Students change this rover's battery outdoors, through an opening in its rear wall, and may have no tools with them. The part closes that opening and keeps the battery drawer in.

Measured from the middle of the opening, in mm:
- Opening: 200 wide, 148 high, in flat sheet.
- M5 threads in the wall at x ±108, z ±60.
- The drawer presses outwards through a foam pad 46 wide and 40 high, centred at x 0, z −46. Drawer and battery weigh 7 kg; allow 1 g rearwards, 70 N.
- Handles stand at x ±145, 10 thick; keep clear of them.
- It must keep out dust and grass cuttings, not rain.
- Quantity: 12 a year.

With threads already in the wall, a flat plate on four thumb screws is enough. A hinge would add parts and leave the door hanging in the way of the drawer. I cut it by laser from 4 mm 5052 and powder coat it; it has no bends.

It measures 232 × 164 mm, so it laps the opening by 16 mm at the sides and 8 mm above and below. The wider side laps make room for the screws. Its edges stay 24 mm inside the handles' bars. Corners are rounded to 8 mm, and the holes are 5.5 mm.

The drawer pushes low down, close to the lower screws. I count only the strip below the pad's top edge, about 56 mm wide, spanning the 216 mm between those screws. The moment is 70 × (216 / 4 − 46 / 8) = 3,380 N mm, which gives about 23 MPa. The sheet yields at 193 MPa.

Stiffness sets the thickness. A 2 mm sheet would be strong enough, at about 90 MPa, but too limp to keep out dust and cuttings. Under the 70 N that strip would bow out about 5.5 mm midway between the screws, and even the whole plate would bow about 2 mm, so the lower edge would gape. The 4 mm sheet cuts the strip's bow to an eighth, 0.7 mm.

Dust would still get through 0.7 mm, so a band of soft foam, 6 mm wide and 2 mm thick, is glued to the door's back all round after powder coating. It measures 201 × 149 mm outside, 0.5 mm more a side than the opening, so it presses sideways on the cut edge even when the door sits 0.25 mm off centre on its screws. It is too soft to hold the door off the wall, and it passes 2.5 mm below the drawer's pad. With the door bowed out 0.7 mm, the band still reaches 1.3 mm into the opening.

CAD program (FreeCAD, mm):

```python
"""Battery door, drawn lying flat: y runs along the wall's height (z in the brief), and z points out of the wall.

The origin is in the middle of the face that lies on the wall.
A foam band, 201 x 149 outside, 6 wide and 2 thick, is glued to that face after powder coating; it isn't drawn.
"""

import FreeCAD as App
import Part
from FreeCAD import Vector

CLEAR = {3: 3.4, 4: 4.5, 5: 5.5, 6: 6.6, 8: 9, 10: 11}  # clearance holes
DOOR_T = 4  # for stiffness: 2 mm would gape at the lower edge
DOORWAY = (200, 148)
DOOR_LAP = (16, 8)
DOOR_SCREWS = (216, 120)

width = DOORWAY[0] + 2 * DOOR_LAP[0]
height = DOORWAY[1] + 2 * DOOR_LAP[1]

door = Part.makeBox(width, height, DOOR_T, Vector(-width / 2, -height / 2, 0))
corners = [e for e in door.Edges if e.BoundBox.ZLength > DOOR_T / 2]
door = door.makeFillet(8, corners)

holes = [
    Part.makeCylinder(CLEAR[5] / 2, DOOR_T + 2, Vector(x * DOOR_SCREWS[0] / 2, y * DOOR_SCREWS[1] / 2, -1))
    for x in (-1, 1)
    for y in (-1, 1)
]
door = door.cut(holes)

result = door
Part.show(result)
```
